A two-eyed microscope has one swinging half for each eye. This part closes the left half: it covers the prisms and holds the eye tube. It sits on a flat carrier plate. Measure from that plate's top and from the microscope's middle axis, x to the left, y to the rear.

- **Plate screws, M3 from below:** (13, −27), (44, −27) and (26, 53).
- **Glass and its supports:** x = 7.5 to 41.5, y = −11 to 19, up to 31 mm high.
- **Eye tube:** 27.94 mm across. Its axis starts at (32.5, 0), 16 mm up, and leans 45° to the front, toed in 2° about a point 68 mm along. The tube's lower end sits 24 mm along and must adjust 2 mm each way, then be locked.
- **Pivot:** a 15 mm knob stem at (0, 50). Both halves swing 2.7° each way and must not collide.
- **Top:** an M5 pan-head screw at (19, 55).

The lamp tube passes 72 mm behind the axis. Forty a year, often touched by hands.

Dust cover and tube holder in one means a deep, rigid box. I mill it from 6061, 45 mm high, because 40 a year would not repay a die. Paint suits a surface that hands touch.

All the inside is one pocket, open from below and 34 mm deep, which leaves 3 mm above the glass. Its corners have a radius of 4.5 mm, so a long, stout cutter can reach the bottom.

The inner side runs from x = 2 at the rear to x = 8 at the front. That slope of about 2.7° gives the two halves room to swing together. A 17 mm slot, open to the rear, clears the 15 mm stem.

The tube's bore is 28 mm, for a sliding fit, and ends 22 mm along the axis, where the tube stops at the end of its adjustment. A 16 mm passage carries the light on from the pocket. An M4 set screw from the side locks the tube. The front face leans forward 30° as it rises, and the top edges are rounded to 3 mm.

The part in FreeCAD (millimetres):

```python
"""Left housing.

Here x runs to the right, against the brief: the shape is built at positive x
and then mirrored, so the finished part lies at negative x.
"""

import math

import FreeCAD as App
import Part
from FreeCAD import Vector

HOUSING_H = 45
HEAD_PIVOT = 50
HOUSING_PLAN = [(2, 63), (8, -62), (53, -62), (54, -45), (37, 63)]
HOUSING_ROOM = [(7.5, -15), (43, -15), (42, 19), (36, 40), (7, 40), (6.5, 10)]
HOUSING_SCREWS, HOUSING_DEEP, CHIN_Y, CHIN_ANGLE = [(13, -27), (44, -27), (26, 53)], 34, -40, 30
EYE_X = 32.5
EYE_TILT = 45
EYE_Z = 16
EYE_SEAT = 24
EYE_MOUTH = 78
EYE_D = 28
EYE_IMAGE, EYE_TOE = EYE_MOUTH - 10, 2  # each tube is toed in about its image, so that the eyes diverge at no spacing
DIOPTRE, EYE_GRUB = 2, 29
HEAD_SCREW = -19, 55


def pos(x=0, y=0, z=0):
    return App.Placement(Vector(x, y, z), App.Rotation())


def rot(axis, angle):
    return App.Placement(Vector(), App.Rotation(axis, angle))


def holes(body, d, z0, z1, *places):
    """The body with holes from z0 to z1."""
    for place in places:
        hole = Part.makeCylinder(d / 2, z1 - z0, Vector(0, 0, z0))
        body = body.cut(hole.transformed(place.toMatrix()))
    return body


def rounded_polygon(points, r):
    """A face with all its corners rounded."""
    points = [Vector(x, y, 0) for x, y in points]
    arcs = []
    for i, p in enumerate(points):
        a = (points[i - 1] - p).normalize()
        b = (points[(i + 1) % len(points)] - p).normalize()
        half = a.getAngle(b) / 2
        t = r / math.tan(half)
        middle = p + (a + b).normalize() * (r / math.sin(half) - r)
        arcs.append((p + a * t, middle, p + b * t))
    edges = []
    for i, arc in enumerate(arcs):
        edges.append(Part.Arc(*arc).toShape())
        edges.append(Part.LineSegment(arc[2], arcs[(i + 1) % len(arcs)][0]).toShape())
    return Part.Face(Part.Wire(edges))


def upright_edges(body):
    return [e for e in body.Edges if e.BoundBox.ZLength > HOUSING_H - 1]


def eye_axis(side):
    return (pos(side * EYE_X, 0, EYE_Z) * rot(Vector(1, 0, 0), EYE_TILT) * pos(z=EYE_IMAGE)
            * rot(Vector(0, 1, 0), side * EYE_TOE) * pos(z=-EYE_IMAGE))


def eye_grub(side):
    return eye_axis(side) * pos(z=EYE_GRUB) * rot(Vector(0, 1, 0), side * 90)


def make_right_housing():
    plan = Part.makePolygon([Vector(x, y, 0) for x, y in HOUSING_PLAN + HOUSING_PLAN[:1]])
    housing = Part.Face(plan).extrude(Vector(0, 0, HOUSING_H))
    housing = housing.makeFillet(7, [e for e in upright_edges(housing) if e.CenterOfMass.x > 20])

    # slot for the head pivot, open at the back
    r = 17 / 2
    left, right = Vector(-r, HEAD_PIVOT, 0), Vector(r, HEAD_PIVOT, 0)
    back = Vector(0, 20, 0)
    slot = Part.Wire([
        Part.Arc(left, Vector(0, HEAD_PIVOT - r, 0), right).toShape(),
        Part.LineSegment(right, right + back).toShape(),
        Part.LineSegment(right + back, left + back).toShape(),
        Part.LineSegment(left + back, left).toShape(),
    ])
    housing = housing.cut(Part.Face(slot).extrude(Vector(0, 0, HOUSING_H)))
    housing = housing.makeFillet(3.5, [e for e in upright_edges(housing)
                                       if e.CenterOfMass.x < 20 and abs(e.CenterOfMass.y - HEAD_PIVOT) > 1])
    housing = housing.makeFillet(3, [e for e in housing.Edges if e.CenterOfMass.z > HOUSING_H - 0.01])

    # slanted chin
    chin = Part.makeBox(100, 200, 100, Vector(0, -100, -100))
    housing = housing.cut(chin.transformed((pos(y=CHIN_Y) * rot(Vector(1, 0, 0), CHIN_ANGLE - 90)).toMatrix()))

    room = rounded_polygon(HOUSING_ROOM, 4.5)
    housing = housing.cut(room.extrude(Vector(0, 0, HOUSING_DEEP)))
    housing = holes(housing, 3, 0, 9, *[pos(x, y) for x, y in HOUSING_SCREWS])
    housing = holes(housing, EYE_D, EYE_SEAT - DIOPTRE, EYE_MOUTH, eye_axis(1))
    housing = holes(housing, 16, 8, EYE_SEAT, eye_axis(1))
    housing = holes(housing, 4, 0, 30, eye_grub(1))
    return housing


housing = make_right_housing().mirror(Vector(0, 0, 0), Vector(1, 0, 0))
housing = holes(housing, 5, HOUSING_H - 12, HOUSING_H, pos(*HEAD_SCREW))

result = housing.removeSplitter()
Part.show(result)
```
